Each of four stepper driver chips in a fanless pump controller loses 2 W on average and needs a sink that also holds it upright on the circuit board, with room air at up to 40 °C rising to slots in the roof. From the board's top and the sink's chip-side face, the chip is 29.3 mm wide, spans 5 to 20.7 mm up, and has two 3.2 mm holes 25 mm apart at 16 mm; chip and pad are 4.8 mm thick. The 1.6 mm board has two 3.2 mm holes 24 mm apart, 3.5 mm behind that face; neighbouring sinks repeat every 52 mm, board screw heads begin 28 mm behind the face, and the roof is 53 mm up but can sag 8 mm. Yearly need: 4,000.

Rising air needs upright channels, and an extrusion sawn to length gives them with no machining of the fins. The alloy is 6063-T6, anodised black to help it radiate.

The section is 50 mm wide, which leaves 2 mm to the next sink. Seven fins, 2 mm thick and 18 mm long, stand 6 mm apart. A gap of a third of its depth is easy on the die. The finned side has about 127 cm², so at 6 W/m²K the rise is 2 / (6 x 0.0127) = 26 K above the local air, to be tested.

At 42 mm tall it keeps 3 mm clear of a sagging roof. The base is 7 mm thick, leaving 2 mm of metal either side of the M3 holes tapped 8 mm up into its foot. The chip's two M3 holes go right through the base and come out between fins, so the tap runs clear.

The part in CadQuery (millimetres):

```python
"""Heat sink."""

import cadquery as cq

SINK_W, SINK_H, SINK_BASE, SINK_FEET = 50, 42, 7, 24
FINS, FIN_T, FIN_L, FIN_R = 7, 2, 18, 0.8
TAP_DEPTH, TAP_DRILL, DRILL_DEPTH = 8, 2.5, 10
CHIP_HOLES = 25
CHIP_HOLE_Z = 16
FROM_EDGE = (True, False, False)

fins = (
    cq.Workplane("XY")
    .rarray((SINK_W - FIN_T) / (FINS - 1), 1, FINS, 1)
    .rect(FIN_T, 2 * (SINK_BASE + FIN_L))
    .extrude(SINK_H)
    .intersect(
        cq.Workplane("XY").box(SINK_W, SINK_BASE + FIN_L, SINK_H, centered=FROM_EDGE)
    )
)

sink = (
    cq.Workplane("XY")
    .box(SINK_W, SINK_BASE, SINK_H, centered=FROM_EDGE)
    .union(fins)
    .edges("|Z")
    .fillet(FIN_R)
)

sink = (
    sink.faces("<Y")
    .workplane(origin=(0, 0, CHIP_HOLE_Z))
    .rarray(CHIP_HOLES, 1, 2, 1)
    .hole(3)
)

sink = (
    sink.faces("<Z")
    .workplane(origin=(0, SINK_BASE / 2, 0))
    .rarray(SINK_FEET, 1, 2, 1)
    .hole(3, TAP_DEPTH)
    .faces("<Z")
    .workplane(origin=(0, SINK_BASE / 2, 0))
    .rarray(SINK_FEET, 1, 2, 1)
    .hole(TAP_DRILL, DRILL_DEPTH)
)

result = sink
```
